When a robot loses power, a technician frees its tool by turning the lock's screw with a T20 hexalobular key from the side. We need the gear on the screw that the key drives directly. The screw must make 6.7 turns; allow at most 25 of the key.

Heights are from the changer's face. The key's axis crosses the screw's at right angles at −6.65. A 4 mm hole guides it, and its six lobes measure about 3.8 across.

The screw has a seat of 5.225 and a collar of 6.4, whose rear face is at −3.9. At −8.8 a thrust bearing's washer begins, 5 mm in the bore. All locking thrust, up to 275 N, passes from collar to washer through this gear. The housing round it has an 11 mm bore. The gear must not slip on the screw. Quantity: 500 a year.

The six lobes of the key act as a pinion, so 18 teeth give a ratio of three: 6.7 × 3 = 20 turns, within the 25 allowed. At 10.5 across, the gear clears the housing by 0.25 mm, and its teeth are 1.83 mm apart at the rim.

The teeth stand on the rear face. They are 0.6 high and 0.5 wide, with parallel flanks. Their tips lie 1.5 from the key's axis, so the lobes reach 1.9 − 1.5 = 0.4 mm into them. That is little, so the tips are held to ±0.02 from the rear end.

Behind the teeth a 6.8 hub carries the thrust to the washer and leaves room for the key. Its section is 15.1 mm², so 275 N makes 18 MPa. The 5.2 bore gives a press of 0.025 on the screw.

It is turned and reamed on the end of a heat-treated 42CrMo4 bar. The teeth are milled there before parting off, which keeps them true to the bore.

The model, in CadQuery:

```python
"""Release crown."""

from math import cos, radians, sin
import cadquery as cq

EDGE_BREAK = 0.2
COLLAR_H = 0.5
CROWN_SEAT_D = 5.2
BEARING_W = 3
THRUST_W = 4
NOSE_FRONT = -0.4
THRUST_Z = -12.8
FRONT_BEARING_Z = NOSE_FRONT - BEARING_W
CROWN_D, CROWN_T, CROWN_HUB_D, CROWN_TEETH, TOOTH_W, TOOTH_H, TOOTH_GAP_R = 10.5, 0.65, 6.8, 18, 0.5, 0.6, 0.5
CROWN_FRONT, CROWN_BACK = FRONT_BEARING_Z - COLLAR_H, THRUST_Z + THRUST_W
CROWN_ROOT = CROWN_FRONT - CROWN_T


def tooth_gap_outline():
    """The gap between two of the crown's teeth, whose flanks are parallel; it opens toward +x."""
    half = radians(180 / CROWN_TEETH)
    apex = TOOTH_W / 2 / sin(half)
    x, y = apex + CROWN_D / 2 * cos(half), CROWN_D / 2 * sin(half)
    return cq.Sketch().polygon([(apex, 0), (x, -y), (x, y), (apex, 0)]).vertices("<X").fillet(TOOTH_GAP_R)


CROWN_PROFILE = [(CROWN_SEAT_D / 2, CROWN_BACK), (CROWN_HUB_D / 2, CROWN_BACK), (CROWN_HUB_D / 2, CROWN_ROOT - TOOTH_H), (CROWN_D / 2, CROWN_ROOT - TOOTH_H), (CROWN_D / 2, CROWN_FRONT),
                 (CROWN_SEAT_D / 2 + EDGE_BREAK, CROWN_FRONT), (CROWN_SEAT_D / 2, CROWN_FRONT - EDGE_BREAK)]

crown = cq.Workplane("XZ").polyline(CROWN_PROFILE).close().revolve(360, (0, 0, 0), (0, 1, 0))

tooth_gap = cq.Workplane("XY", origin=(0, 0, CROWN_ROOT)).placeSketch(tooth_gap_outline()).extrude(-TOOTH_H).val()
tooth_gaps = cq.Workplane("XY").polarArray(0, 0, 360, CROWN_TEETH).eachpoint(lambda loc: tooth_gap.moved(loc))

result = crown.cut(tooth_gaps)
```
